The seat for one brushless motor on a drone's arm is wanted, 600 a year. From the motor's axis, with x along the arm, M2.5 screws at (±18.75, ±11) clamp it down onto blocks 5 mm wide, centred at x = ±18.75; the motors have four M3 holes a quarter turn apart, on circles from 16 to 25 mm depending on the make, and a shaft end up to 8 mm across that may project below. The motor pulls upward with 15 N, including the margin, its screws enter from underneath before the seat is mounted, and the arm's tube then passes 3 mm below.

One plate has to fit several makes of motor, so it has slots in place of round holes. Four slots, 3.2 mm wide, lie at 45° to the arm with their end centres 8 and 12.5 mm from the axis. They cover every circle from 16 to 25 mm. A 9.5 mm hole clears the shaft.

The outline is 46 x 31 mm, waisted to 22.5 mm in the middle to save mass. The weakest section is across the shaft hole, where 13 mm of sheet remains. Taken as a beam between the clamp blocks, it sees 7.5 N × 18.75 mm / (13 × 2² / 6) = 16 MPa. Phenolic laminate 2 mm thick bears that easily at little cost.

All openings go straight through, so the plate is drilled and routed in one set-up. Two windows with rounded corners lie beyond the shaft hole, one toward each end.

The part in OpenSCAD (millimetres):

```openscad
// Upper motor plate.

$fn = 96;
eps = 0.01;

M25_CLEAR = 2.7;
M3_CLEAR = 3.2;
SHEET_T = 2;
MOUNT_L = 46;
MOUNT_W = 31;
MOUNT_CORNER = 3;
MOUNT_PITCH_L = 37.5;
MOUNT_PITCH_W = 22;
WAIST_W = 22.5;
WAIST_FLAT = 8;
WAIST_MOUTH = 18;
WAIST_CORNER = 3;
SHAFT_RELIEF_D = 9.5;
MOTOR_CIRCLES = [16, 25];  // motor face: M3 slots for the 16 x 19 and the 19 x 25 pattern
WINDOW_FROM = 10;
WINDOW_TO = 17.5;
WINDOW_W = 11;
WINDOW_CORNERS = [4.5, 2];  // inner, outer

corner_hole_d = M25_CLEAR;

// Points of a quarter circle, anticlockwise from angle start.
function quarter_arc(centre, r, start) =
    let (steps = $fn / 4)
    [for (i = [0 : steps])
        let (a = start + 90 * i / steps)
        centre + r * [cos(a), sin(a)]];

module outline() {
    side = [
        [MOUNT_L / 2, MOUNT_W / 2],
        [WAIST_MOUTH / 2, MOUNT_W / 2],
        [WAIST_FLAT / 2, WAIST_W / 2],
        [-WAIST_FLAT / 2, WAIST_W / 2],
        [-WAIST_MOUTH / 2, MOUNT_W / 2],
        [-MOUNT_L / 2, MOUNT_W / 2]
    ];
    // outer corners, then the inner corners of the waist
    offset(r = MOUNT_CORNER) offset(delta = -MOUNT_CORNER)
        offset(r = -WAIST_CORNER) offset(delta = WAIST_CORNER)
            polygon(concat(side, -side));
}

module window() {
    inner = WINDOW_CORNERS[0];
    outer = WINDOW_CORNERS[1];
    polygon(concat(
        quarter_arc([WINDOW_FROM + inner, -WINDOW_W / 2 + inner], inner, 180),
        quarter_arc([WINDOW_TO - outer, -WINDOW_W / 2 + outer], outer, 270),
        quarter_arc([WINDOW_TO - outer, WINDOW_W / 2 - outer], outer, 0),
        quarter_arc([WINDOW_FROM + inner, WINDOW_W / 2 - inner], inner, 90)
    ));
}

module motor_slot() {
    hull()
        for (d = MOTOR_CIRCLES)
            translate([d / 2, 0])
                circle(d = M3_CLEAR);
}

module openings() {
    circle(d = SHAFT_RELIEF_D);
    for (a = [45 : 90 : 315])
        rotate(a) motor_slot();
    for (a = [0, 180])
        rotate(a) window();
    // mount screws
    for (x = [-1, 1], y = [-1, 1])
        translate([x * MOUNT_PITCH_L / 2, y * MOUNT_PITCH_W / 2])
            circle(d = corner_hole_d);
}

difference() {
    linear_extrude(height = SHEET_T)
        outline();
    translate([0, 0, -eps])
        linear_extrude(height = SHEET_T + 2 * eps)
            openings();
}
```
